A turning fixture on a glue robot holds its work on the front end of a shaft; please design that shaft. Positions run along its axis from the front face of the mounting plate, forward positive. It runs in two 6001 bearings (12 x 28 x 8 mm) at -92 to -84 and -15 to -7 mm. A spring presses the front one's outer ring backward with 40 N, and the rear one's outer ring rests against a lip behind it. A hub with a 12 mm bore sits from -7 to 37 mm, with an M5 set screw at 29 mm. The work bar in front of it, 8 mm thick at its 12 mm bore, must be centred too. A belt wheel with a 12 mm bore sits from -125 to -100 mm, with an M4 set screw at -121 mm. Torque reaches 2.5 N m, and bar and work weigh 17 N about 70 mm in front of the plate. Build rate: 300 a year.

Stiffness at the work sets the diameter. With 17 N acting 81 mm beyond the front bearing, a plain 12 mm shaft bends about 0.03 mm; an 8 mm one would bend five times as much.

The shaft is turned from 303 stainless bar and is 167 mm long. Between the bearings it is 15 mm thick. These shoulders carry the spring's force from the front inner ring to the rear one, so one spring takes the play out of both bearings. The bearing seats are 12.01 mm for a light press. Both ends are 11.95 mm, so bearings, hub and wheel slide on freely.

At the front it stands 5 mm out of the hub, and that stub centres the work bar. Two flats, 1 mm deep and 9 mm long, lie under the set screws. They carry the torque, and a burr raised by a screw stays below the bore's diameter, so hub and wheel still come off.

CAD program (CadQuery, mm):

```python
"""Spindle."""

import cadquery as cq

LEAD_IN = 0.5
BEARING_PRESS = 0.01
RUN = 0.05

PULLEY_Z = -3.5
PULLEY_HUB = 7.5
IDLER_L = 17
SLOPE_T = 8
HOUSING_SPIGOT = 2
HOUSING_END = -96
SPINDLE_D = 12
BEARING_W = 8
WAVE_T = 1
R_BEARINGS = (-SLOPE_T + HOUSING_SPIGOT - WAVE_T - BEARING_W, HOUSING_END + 4)
HUB_Z1 = 37
HUB_SCREW_Z = 29
HUB_NOSE_Z = R_BEARINGS[0] + BEARING_W
WHEEL_Z = HOUSING_END - PULLEY_Z - PULLEY_HUB - IDLER_L - 8

SPINDLE_TOP, SPINDLE_BODY_D = HUB_Z1 + 5, 15
SPINDLE_FLATS = [(WHEEL_Z, WHEEL_Z + 9), (HUB_SCREW_Z - 4.5, HUB_SCREW_Z + 4.5)]

r, nose = (SPINDLE_D + BEARING_PRESS) / 2, (SPINDLE_D - RUN) / 2
rear, front = R_BEARINGS[1] + BEARING_W, R_BEARINGS[0]

part = (
    cq.Workplane("XZ")
    .polyline([
        (0, WHEEL_Z),
        (nose - LEAD_IN, WHEEL_Z),
        (nose, WHEEL_Z + LEAD_IN),
        (nose, rear - BEARING_W - 3),
        (r, rear - BEARING_W - 1),
        (r, rear),
        (SPINDLE_BODY_D / 2, rear),
        (SPINDLE_BODY_D / 2, front),
        (r, front),
        (r, HUB_NOSE_Z - 0.7),
        (nose, HUB_NOSE_Z + 0.3),
        (nose, SPINDLE_TOP - LEAD_IN),
        (nose - LEAD_IN, SPINDLE_TOP),
        (0, SPINDLE_TOP),
    ])
    .close()
    .revolve(360, (0, 0, 0), (0, 1, 0))
)

flat_y = SPINDLE_D / 2 - 1
for z0, z1 in SPINDLE_FLATS:
    part = part.cut(
        cq.Workplane("XY", origin=(0, flat_y, z0))
        .box(2 * r, r - flat_y, z1 - z0, centered=(True, False, False))
    )

result = part
```
